- Job: the fixed stop of a swinging beam. At the end of travel a lever under the beam runs into it from either side.
- Stands on a 25 mm steel plate, the datum, centred 355 mm from the swing axis. The plate has a 40.6 mm through hole there and can be welded.
- The lever's flat side is 84 mm high and starts 17 mm above the plate.
- Worst blow: 140 kN, level, from either side. It must not bend for good.
- Room: a drum of 306 mm radius round the swing axis on the inside; outside, the edge of a floor plate at 395 mm radius, 7 to 17 mm above the plate; overhead, the corners of a plate that turns with the beam pass 75 mm up.
- Indoors, with weld spatter and dust.
- 60 a year.

The blow can come from either side and the lever arrives at a changing angle, so a round post is right: it has no corner to line up. I turn it from S355 bar, which welds well and yields at about 335 MPa in this size.

The corners that pass overhead limit the height. At 70 mm the post clears them by 5 mm. The lever bears on 51 mm of flank, and the blow's middle is 42.5 mm above the plate. Bending at the foot is 140,000 x 42.5 / (π x 60³ / 32) = 281 MPa on a 60 mm diameter. A 50 mm post would see about 485 MPa.

A 40 mm spigot, 20 mm long, drops into the plate's hole. It places the dog for welding, but with 0.3 mm of play all round it takes none of the blow: the fillet round the foot carries that alone. The fillet needs a throat of 10 mm, so legs of 14 mm. As a ring from 60 to 80 mm it sees 140,000 x 42.5 / (π x (80⁴ - 60⁴) / (32 x 80)) = 173 MPa in bending and 64 MPa in shear, 185 MPa together; even S235 plate of this thickness yields only at 225 MPa. Its face must not bulge, as it clears the lever and the floor plate's edge by only 3 mm. It is laid before the drum is in place, which would leave the torch only 19 mm beside the post. The top edge has a 2 mm chamfer and the others 1 mm.

CAD program (OpenSCAD, mm):

```openscad
// Stop dog.

$fn = 96;

EDGE = 1;  // chamfer of spigots and turned rims

DOG_D = 60;
DOG_H = 70;
DOG_SPIGOT = 40;
DOG_SPIGOT_L = 20;
DOG_TOP_EDGE = 2;

// Half section as (r, z) points
DOG_SECTION = [
    [0, -DOG_SPIGOT_L],
    [DOG_SPIGOT / 2 - EDGE, -DOG_SPIGOT_L],
    [DOG_SPIGOT / 2, -DOG_SPIGOT_L + EDGE],
    [DOG_SPIGOT / 2, 0],
    [DOG_D / 2 - EDGE, 0],
    [DOG_D / 2, EDGE],
    [DOG_D / 2, DOG_H - DOG_TOP_EDGE],
    [DOG_D / 2 - DOG_TOP_EDGE, DOG_H],
    [0, DOG_H]
];

rotate_extrude()
    polygon(DOG_SECTION);
```
